A toy carriage has a ring magnet at each end, held by a nail driven into the wood. The magnet is brittle, and a child must never get at its pieces. This part encloses it between the nail's head and the chassis end.

- Magnet: 6.5 mm outside, 3.2 mm bore, 4 mm long, poles on its flat faces.
- Nail: 3 mm shank, 25 mm long, with a flat-backed steel head 7.5 mm across. It is pressed in until everything is tight, with at least 18 mm of shank in the wood.
- Chassis end: flat end-grain beech.
- Neither the pressing nor a later knock may load the magnet. A drop on the end gives an estimated 1.4 kN.
- The magnet's pull at the nail's head must not be led away.
- Sits in the open, gets chewed, and should look like the nickel-plated nail. No plastic mouldings.
- Quantity: 40,000 a year.

A cup with its floor on the wood and its open end shut by the nail's head encloses the magnet completely. It has to be non-magnetic, or it would lead the flux round the magnet, and it has to draw well. I choose C260 brass strip, 0.4 mm thick, blanked, drawn, restruck, trimmed to length and pierced, then barrel polished and nickel plated. The trimming takes off the uneven edge that drawing leaves, so that the head bears on the whole rim.

The outside is 7.5 mm, flush with the head. Inside, 6.7 mm leaves 0.1 mm all round the magnet. The length is 4.7 mm, so the inside is 4.3 mm deep and the magnet has 0.3 mm to spare. The wall takes the press, and 20.3 mm of nail still enters the wood.

The wall's section is 8.9 mm², so 1.4 kN gives about 160 MPa. The rim's outer edge has a 0.2 mm round, which halves the land under the head, and it may flatten a little in such a drop. The foot has a 0.7 mm radius for drawing, and the floor a 3.2 mm hole for the shank.

The model, in CadQuery:

```python
"""Magnet cup. Non-magnetic cover. It is deeper than the magnet, so press and knocks go from the nail's head through its wall."""

import cadquery as cq

CUP_D, CUP_L, CUP_RIM_R = 7.5, 4.7, 0.2
CUP_FOOT_R = 0.7  # as tight as a second draw strikes it
CUP_T, CUP_HOLE_D = 0.4, 3.2


def cup_form(inset, top):
    """The cup's outside, or with an inset its inside, up to that height."""
    return (
        cq.Workplane("XY", origin=(0, 0, inset))
        .circle(CUP_D / 2 - inset)
        .extrude(top - inset)
        .edges("<Z")
        .fillet(CUP_FOOT_R - inset)
    )


cup = (
    cup_form(0, CUP_L)
    .edges(">Z")
    .fillet(CUP_RIM_R)
    .cut(cup_form(CUP_T, CUP_L))
    .faces("<Z")
    .workplane(origin=(0, 0, 0))
    .hole(CUP_HOLE_D)
)

result = cup
```
